Holds a motor shaft's front bearing in a robot joint and keeps gear grease out of the motor. Datum: the gear's clamping face; "front" is toward the gear. Sizes in mm.
- Housing: bore 56, with a floor 3.5 behind the datum.
- Gear: its brim, 51 inside, is screwed down on the datum face. Its flexing diaphragm lies 2.1 in front and its cup is 34.2 inside. The cam spins from 13.5 in front.
- Ball bearing 17 × 26 × 5, from the datum to 5 in front, held both ways.
- The shaft's own snap ring, 19.7 across, spins directly in front of the bearing.
- Lip seal 17 × 23 × 3, in front of that ring.
- A 54 × 1 O-ring, lying in the housing's bore, seals between this part and the brim.
- Thrust: 40 N either way.
- Quantity: 12,000 a year.

The bearing's seat has to be true to the housing bore, so rim, bearing seat and seal seat are turned in one chucking, from 6061-T6.

The 3.5 mm rim is 0.05 mm over the 56 mm bore and is pressed in. It stands 0.03 mm proud of the datum, so the gear's brim clamps it firmly against the housing's floor. A rebate at its edge gives the O-ring 0.75 mm of height, a quarter less than its cord.

From the rim a 31.6 mm hub reaches 11.2 mm forward inside the gear's cup, 1.3 mm clear of it and 2.3 mm short of the cam. The bearing lies between a shoulder and a groove for a snap ring, so thrust goes into the housing either way. In front of the shoulder, a 23 mm bore 5 mm deep takes the seal and leaves the shaft's snap ring room to spin.

The part in build123d (millimetres):

```python
"""Small shield. The datum, the gear's clamping face, is at z = -22.5; the front is toward -z."""

from math import pi
from types import SimpleNamespace as Sizes
from build123d import *

SEAM_L = Sizes(r=57.6, seat=56.5, band=58, width=12, spigot=52.5, rim=45.5, screws=10, m=4, length=10, screw_at=6)
SEAM_S = Sizes(r=38, seat=37, band=38.2, width=8, spigot=34, rim=28, screws=8, m=3, length=8, screw_at=4)
JST_PINS, XT30_PINS = (1, 2), (2, 1)  # a plug's + and - pins; the XT30's are those that its housing marks
LARGE = Sizes(
    name="Large", seam=SEAM_L, r=58, mouth=-62.5, face=-63.5, rim=36, crown=67, crown_edge=9, pad=(30, 24),
    posts=(45, 135, 225, 315), post_r=49,
    # gear unit, with the pilots and bolt circles of the hat type SHF-25
    gear_size=25, gear_r=55, gear_seat=-26.5, brim=3, brim_bore=40, race=45.5, spline_face=-60, spline_width=10, spline_r=42.5, pitch_r=31.5, pilot=34,
    m=4, gear_screws=12, gear_turn=0, gear_circle=51, gear_screw=30, flange_screws=16, flange_circle=38.5, flange_screw=25, ledge=6, web=6, collar=55, cord=1,
    # motor, shaft and bearings
    amps=11, stator_r=38, stack=(-17, 5), coil=5, slots=18, poles=16, rotor_r=23.5, rotor_seat=16.5, rotor_stop=17.3, shield_r=42.5, shield_hub=23.5, deck=16,
    bore=10, nose=12.5, nose_lead=1, cam_seat=14, journal=15, shoulder=16.5, bearing=(21, 7), seal=(18.5, 4), nose_seal=16,
    # retaining rings (groove's radius, thickness, width) and a circlip's lug; the wave washer's waves and newtons
    clip=(14.3, 1.5, 3.5), lug=5, shaft_ring=(14.6, 1.5, 2.3), bore_ring=(21.6, 1.5, 2.3), preload=(5, 32),
    # cable tube, and the bearing (6703) that steadies it in the shaft's end
    tube_r=9, tube_bore=7, tube_seat=8.25, steady=(8.5, 11.5, 4), tube_metal="aluminium 6063-T6",
    # brake: a star's arm is (root, tip, fillet), a disc spring (outside, bore, thickness, free height)
    brake_angle=90, pin_at=37, pin_d=4, solenoid=(8, 22), star_above=6, star_hub=20, arms=3, arm=(9.5, 2.2, 12), washer_r=19.5, disc=(46.5, 30.5, 0.75, 1.85), disc_newtons=360,
    # encoders, board and wires
    pole_pairs=64, ring_r=27.5, key_angle=144, lead_angle=270, board_r=53.5, plate_r=24, eye_at=49, grip=3.4, supply_pins=XT30_PINS,
    sockets={"J1": (34, 203), "J2": (35, 23), "J3": (36, 160), "J4": (37, -13), "J5": (33.5, 270), "J6": (40, 115), "J7": (36, 180)},
)
SMALL = Sizes(
    name="Small", seam=SEAM_S, r=38.5, mouth=-47.7, face=-48.7, rim=25, crown=57, crown_edge=8, pad=(20, 16),
    posts=(60, 180, 300), post_r=30.5,
    # gear unit, with the pilots and bolt circles of the hat type SHF-14
    gear_size=14, gear_r=35, gear_seat=-22.5, brim=2.5, brim_bore=25.5, race=26.5, spline_face=-46, spline_width=7, spline_r=25, pitch_r=17.8, pilot=19,
    m=3, gear_screws=8, gear_turn=37.5, gear_circle=32, gear_screw=22, flange_screws=8, flange_circle=22, flange_screw=16, ledge=6, web=5, collar=35.5, cord=0.8,
    # motor, shaft and bearings
    amps=3, stator_r=25, stack=(-14, -1), coil=4, slots=12, poles=14, rotor_r=15, rotor_seat=9.75, rotor_stop=10.8, shield_r=28, shield_hub=15.8, deck=7.5,
    bore=5.5, nose=7.5, nose_lead=0.6, cam_seat=8, journal=8.5, shoulder=9.75, bearing=(13, 5), seal=(11.5, 3), nose_seal=10.5,
    # retaining rings and wave washer
    clip=(8.1, 1, 2.3), lug=3.8, shaft_ring=(8.2, 1, 1.75), bore_ring=(13.4, 1, 1.75), preload=(3, 20),
    # cable tube, of steel because its thin end bears a set screw, and its bearing (MR128)
    tube_r=5, tube_bore=3, tube_seat=4.25, steady=(4, 6, 3.5), tube_metal="steel C45",
    # brake
    brake_angle=120, pin_at=22, pin_d=3, solenoid=(6.5, 20), star_above=6.8, star_hub=12.5, arms=4, arm=(7, 2.2, 7), washer_r=12, disc=(27.7, 17.3, 0.45, 1.1), disc_newtons=120,
    # encoders, board and wires
    pole_pairs=32, ring_r=14.5, key_angle=220, lead_angle=248, board_r=34.6, plate_r=14, eye_at=29.7, grip=2.3, supply_pins=JST_PINS,
    sockets={"J1": (25, 200), "J2": (24, -30), "J3": (25, 83), "J4": (24, 30), "J5": (20.5, 248), "J6": (25, 157)},
)
LONG_POST = 18
SHORT_POST = 10
BOARD_THICK = 1.6
WIRE_PLATE_THICK = 1
STAR_THICK = 1.2
STAR_PAST = 1.5
WASHER_THICK = 0.8
DISC_RISE = 0.2
GROOVE_PLAY = 0.1
SEAT_PLAY = 0.005
SEAT_LEAD = 0.8
SEAT_LIP = 1.5
PRELOAD_ROOM = 1.5
SHIELD_RIM, SHIELD_PROUD, SHIELD_OVER, SHIELD_CORD, SQUEEZED = 3.5, 0.03, 0.025, 1, 0.75  # an O-ring keeps three quarters of its cord
POLE_WIDTH = 1.28
TRACK_STEP = 3.6
RING_GAP = 1.3
HUB_WIDTH = 4.5
for _j in (LARGE, SMALL):
    _j.ledge_top = _j.gear_seat + _j.ledge
    _j.spline_back = _j.spline_face + _j.spline_width
    _j.gear_front = _j.spline_back + 0.5
    _j.hub_top = _j.spline_face + _j.seal[1]
    _j.cam_back = _j.spline_back + 3
    _j.front_bearing = _j.gear_seat - _j.bearing[1]
    _j.shaft_ring_at = _j.front_bearing - _j.shaft_ring[1]
    _j.rear_wall = _j.deck + 2.5 - _j.bearing[1]
    _j.rear_hub = _j.deck + 3
    _j.rear_floor = _j.rear_hub - SEAT_LIP
    _j.rear_bearing = _j.rear_floor - PRELOAD_ROOM - _j.bearing[1]
    _j.rear_mouth = _j.rear_bearing - SEAT_LEAD
    _j.pilot_top = _j.spline_face + 1.2
    _j.seal_at = _j.shaft_ring_at - 1 - _j.seal[1]
    _j.star = _j.deck + _j.star_above
    _j.star_r = _j.pin_at + STAR_PAST
    _j.springs = _j.star + STAR_THICK + WASHER_THICK + _j.disc[2] + DISC_RISE
    _j.clips = (_j.star - WASHER_THICK - _j.clip[1], _j.springs + _j.disc[2] + DISC_RISE)
    _j.grooves = (_j.clips[0], _j.clips[1] - GROOVE_PLAY)
    _j.bracket = _j.deck + 10
    _j.board = _j.deck + LONG_POST
    _j.plate = _j.board + BOARD_THICK + SHORT_POST
    _j.cap_seat = _j.plate + WIRE_PLATE_THICK + SHORT_POST
    _j.shaft_end = _j.board - RING_GAP
    _j.steady_at = _j.shaft_end - _j.steady[2]
    _j.reader_at = _j.pole_pairs * POLE_WIDTH / pi - TRACK_STEP / 2
    _j.tube = (_j.spline_face - _j.web, _j.board + BOARD_THICK + RING_GAP + HUB_WIDTH)


def chamfered(corners):
    """The points of an outline whose corners are (r, z) or (r, z, chamfer)."""
    points = []
    for k, corner in enumerate(corners):
        here = Vector(corner[:2])
        if len(corner) == 2:
            points.append(corner)
            continue
        for other in (corners[k - 1], corners[(k + 1) % len(corners)]):
            spot = here + (Vector(other[:2]) - here).normalized() * corner[2]
            points.append((spot.X, spot.Y))
    return points


def turned(corners):
    """A solid of revolution about z."""
    with BuildPart() as piece:
        with BuildSketch(Plane.XZ):
            Polygon(*chamfered(corners), align=None)
        revolve(axis=Axis.Z)
    return piece.part


def ring(bore, r, height, z=0):
    return turned([(bore, z), (r, z), (r, z + height), (bore, z + height)])


def shield_profile(j):
    """The rim is pressed into the housing and stands proud of it, so that the gear's brim clamps it; its rebate takes an O-ring."""
    top, face, low, r = j.gear_seat + SHIELD_RIM, j.gear_seat - SHIELD_PROUD, j.seal_at - 1.2, j.shield_r + SHIELD_OVER
    land, rebate, seat = j.shield_r - 1.4 * SHIELD_CORD, j.gear_seat + SQUEEZED * SHIELD_CORD, j.bearing[0] + SEAT_PLAY
    return [(j.journal + 1, low), (j.shield_hub, low, 0.5), (j.shield_hub, face), (land, face), (land, rebate), (r, rebate), (r, top, 0.4), (seat, top, 0.5),
            (seat, j.front_bearing), (j.seal[0], j.front_bearing, 0.3), (j.seal[0], j.seal_at), (j.journal + 1, j.seal_at)]


def bore_groove(j):
    """(radius, low, high) of the shield's groove. Its far wall, like that of the shaft's, is cut to within 0.05 of bearing and ring together."""
    return j.bore_ring[0], j.gear_seat - GROOVE_PLAY, j.gear_seat + j.bore_ring[1]


j = SMALL

root, low, high = bore_groove(j)
with BuildPart() as piece:
    add(turned(shield_profile(j)))
    add(ring(j.journal, root, high - low, low), mode=Mode.SUBTRACT)

result = piece.part
```
